- Permanently closes the underside of a small rechargeable battery module for a toy drone. Users handle it at every charge.
- Datum: centre of the module's underside, x aft, y right, z up, in mm.
- Case: ABS, 41 x 19.8 outside, rim at z = 1.05, long walls 1.05 thick. Each long rim has a rebate 0.5 wide and 0.15 deep, centred on y = ±9.05.
- At each end, a tongue of the case, 10 wide and 0.95 thick, passes down through the lid's plane, from x = ±19.35 to ±20.3.
- Micro-B receptacle: 7.4 wide in y, centred on y = -3.6, from x = -18.6 to -16.1. Its mouth is at z = 0.45, facing down.
- Charging lamp behind the lid at (-17, 3.2); it must be visible.
- If the cell breaks loose in a crash, it pushes on the lid with 22 N.
- No screws: there is no room for them.
- 100,000 a year.

The lid is a flat ABS plate, 1.05 mm thick, injection moulded and welded on by ultrasound. The same plastic as the case makes a sound weld.

A ridge 38 mm long runs along each long side. As moulded it is a triangle 0.5 mm wide and 0.3 mm high, whose sharp crest melts first. Melted, it has half that height and fills the rebate in the rim. The two welds grip the walls over 2 × 38 × 0.45 = 34 mm², so the loose cell's 22 N puts 0.6 MPa on them on average.

The outline follows the case, with 1.3 mm corners. A notch at each end, 10.2 mm wide and 1.25 mm deep, lets the case's tongue through. The receptacle gets an opening of 7.8 x 3.5 mm. It leaves 0.2 mm at each side and more toward the module's front, where it runs 0.15 mm into the notch: over most of its width, the case's tongue closes it there. The lamp shines through a rounded window of 1.8 x 2.6 mm.

All lower edges have a 0.3 mm chamfer, for the hand and to lead the charging plug in.

The model, in build123d:

```python
"""Battery lid, as welded. For the mould, set melted to False: the ridges then have their sharp crests."""

from build123d import *

WALL = 1.05
PLAY = 0.2  # between moulded faces that must not bind
BOARD_T = 0.8
PACK_L = 41
PACK_W = 19.8
STOP_W = 10
WELD_W, WELD_RIDGE = 0.5, 0.3
CHARGER_X = -15.3
USB, USB_AT = (7.4, 2.5, 5), (3.6, -1.35)  # Micro-B receptacle, which opens downward
CHARGE_LAMP = (-3.2, -3)


def weld_ridges(melted):
    """A ridge along each side of the lid directs the horn's energy; melted, it fills a rebate of half its height in the case's rim."""
    half, y = WELD_W / 2, PACK_W / 2 - WALL + WELD_W / 2 - 0.05
    with BuildPart() as ridges:
        with BuildSketch(Plane.YZ):
            with Locations((-y, WALL), (y, WALL)):
                Polygon((-half, 0), (half, 0), *([(half, WELD_RIDGE / 2), (-half, WELD_RIDGE / 2)] if melted else [(0, WELD_RIDGE)]), align=None)
        extrude(amount=PACK_L / 2 - 1.5, both=True)
    return ridges.part


melted = True

face = CHARGER_X - BOARD_T
with BuildPart() as lid:
    with BuildSketch():
        RectangleRounded(PACK_L, PACK_W, 1.3)
        with Locations((-PACK_L / 2, 0), (PACK_L / 2, 0)):
            Rectangle(2 * (WALL + PLAY), STOP_W + PLAY, mode=Mode.SUBTRACT)
        with Locations((face + PLAY, -USB_AT[0])):
            Rectangle(USB[1] + 1, USB[0] + 2 * PLAY, align=(Align.MAX, Align.CENTER), mode=Mode.SUBTRACT)
        with Locations((face - 1, -CHARGE_LAMP[0])):
            RectangleRounded(1.8, 2.6, 0.6, mode=Mode.SUBTRACT)
    extrude(amount=WALL)
    chamfer(lid.edges().group_by(Axis.Z)[0], 0.3)
    add(weld_ridges(melted))

result = lid.part
```
